The head of a small robot turns when a servo pinion walks round a gear on the fixed neck post. This gear must also slip when somebody twists the head.

Heights start at the top of the post's flange, which is acetal and 20 across. Above it the post is 12 across. A circlip sits with its underside at 4.5. Below the circlip come a wave washer, 12.8 to 15.6 across and 0.9 high when it presses with 20 N, and a steel shim, 12 x 18 x 0.1. The gear fills what remains.

The acetal pinion has 15 teeth, module 0.6, 20° pressure angle, and runs 15 from the post's axis, from height 0.4 upward. The ratio is 35:15. Slip is wanted near 0.06 N m at the neck, with friction taken as 0.2. The gear may be fitted at any angle. Yearly need: 50,000.

The stack leaves 4.5 - 0.9 - 0.1, or 3.5 mm, for the gear. I split that into 3.2 mm of teeth and a friction ring 0.3 mm high underneath. The ring fixes the radius at which the gear rubs: 9 mm on average. With the washer's 7.1 mm on top, slip comes at 20 x 0.2 x (9 + 7.1), or 64 N mm.

There is no key, so any tooth may mesh. The bore is 12.2 mm, a running fit on the post, with a lead-in below.

PA6 is tough and runs well against the acetal pinion and flange. At slip the tooth force is 0.06/0.0105, or 5.7 N, about 8 MPa at the root. Moulding gives the 35 teeth at no extra cost. A groove 1.2 mm deep in the underside leaves a 2 mm web, so the body shrinks evenly and the teeth stay round.

The model, in build123d:

```python
"""Neck gear. Stands still on the post by friction alone, so that any tooth may mesh; z = 0 is the underside of its teeth."""

import math
from build123d import *

WALL = 2.0
RIB = 1.2
MODULE = 0.6
GEAR_TEETH = 35
BACKLASH = 0.1
GEAR_FACE = 3.2
POST_TOP_R = 6
CLUTCH_R = 9
CLUTCH_WIDE = 1
CLUTCH_HIGH = 0.3


def turned(*points, angle=360):
    """A ring or disc about z, or a sector of one about the x axis, from the corners (radius, z) of its section."""
    with BuildPart() as part:
        with BuildSketch(Plane.XZ.rotated((0, 0, -(angle % 360) / 2))):
            Polygon(*points, align=None)
        revolve(axis=Axis.Z, revolution_arc=angle)
    return part.part


def gear_outline(teeth):
    """A face with involute teeth of 20 degrees, one of them on its x axis."""
    pitch = MODULE * teeth / 2
    base, tip, root = pitch * math.cos(math.radians(20)), pitch + MODULE, pitch - 1.25 * MODULE
    involute = lambda r: math.tan(a := math.acos(min(base / r, 1))) - a
    half = lambda r: math.degrees((math.pi * MODULE / 2 - BACKLASH) / (2 * pitch) + involute(pitch) - involute(r))
    at = lambda r, angle: Vector(r, 0).rotate(Axis.Z, angle)
    radii = [root + (tip - root) * k / 5 for k in range(6)]
    edges = []
    for k in range(teeth):
        middle = 360 * k / teeth
        rise, fall = [at(r, middle - half(r)) for r in radii], [at(r, middle + half(r)) for r in radii[::-1]]
        edges += [Edge.make_spline(rise), Edge.make_three_point_arc(rise[-1], at(tip, middle), fall[0]), Edge.make_spline(fall),
                  Edge.make_three_point_arc(fall[-1], at(root, middle + 180 / teeth), at(root, middle + 360 / teeth - half(root)))]
    return Face(Wire(edges))


bore, inner, outer = POST_TOP_R + 0.1, CLUTCH_R - CLUTCH_WIDE / 2, CLUTCH_R + CLUTCH_WIDE / 2
with BuildPart() as gear:
    with BuildSketch():
        add(gear_outline(GEAR_TEETH))
    extrude(amount=GEAR_FACE)
    add(turned((inner, -CLUTCH_HIGH), (outer, -CLUTCH_HIGH), (outer, 0), (inner, 0)))  # the friction ring
    add(turned((bore + RIB, 0), (inner, 0), (inner - 0.1, GEAR_FACE - WALL), (bore + RIB + 0.1, GEAR_FACE - WALL)), mode=Mode.SUBTRACT)
    add(turned((0, 0), (bore + 0.3, 0), (bore, 0.3), (bore, GEAR_FACE), (0, GEAR_FACE)), mode=Mode.SUBTRACT)

result = gear.part
```
